A box rail of stainless 316 in our subsea garage is clamped by vertical M10 bolts, and its thin walls would cave in. Please design what goes inside the rail round each bolt.

The rail is 50 mm wide and 90 mm high, with 3 mm walls. The bolt runs through the middle of its width, from a foot plate below to a nut 16 mm across flats on top. It is drawn up to 15 kN. You may choose the size of the rail's holes.

The rail is part of a weldment. It has open slots, so it floods, and it hangs in sea water for months. Four bolts a garage make 32 pieces a year.

A tube through the full height of the rail takes the bolt's squeeze past the thin walls. It is 316, like the rail, so it can be welded in at both faces and does not corrode against it.

The length is 90 mm, flush with both faces, so that foot plate and nut bear on the tube's ends.

The bore is 11 mm, the normal clearance for M10. The outside is 16 mm, as wide as the nut's flats, so the nut covers the tube's end. That leaves a wall of 2.5 mm and a section of 106 mm². At 15 kN it bears 141 MPa, below the 205 MPa at which 316 yields.

Sawing from stock tube is the only work on it before welding. The welds are then ground flush with the rail's faces, or foot plate and nut would stand on the beads and not on the tube's ends.

The model, in FreeCAD:

```python
"""Crush tube."""

import FreeCAD as App
import Part
from FreeCAD import Vector

CLEAR = {3: 3.4, 4: 4.5, 5: 5.5, 6: 6.6, 8: 9, 10: 11, 12: 13.5}
BAY_RAIL = (50, 90)
CRUSH_TUBE = 16


def make_crush_tube():
    """Welded through the rail, it takes the pull of an M10 bolt."""
    length = BAY_RAIL[1]
    base = Vector(0, 0, -length / 2)
    tube = Part.makeCylinder(CRUSH_TUBE / 2, length, base)
    bore = Part.makeCylinder(CLEAR[10] / 2, length, base)
    return tube.cut(bore)


result = make_crush_tube()
Part.show(result)
```
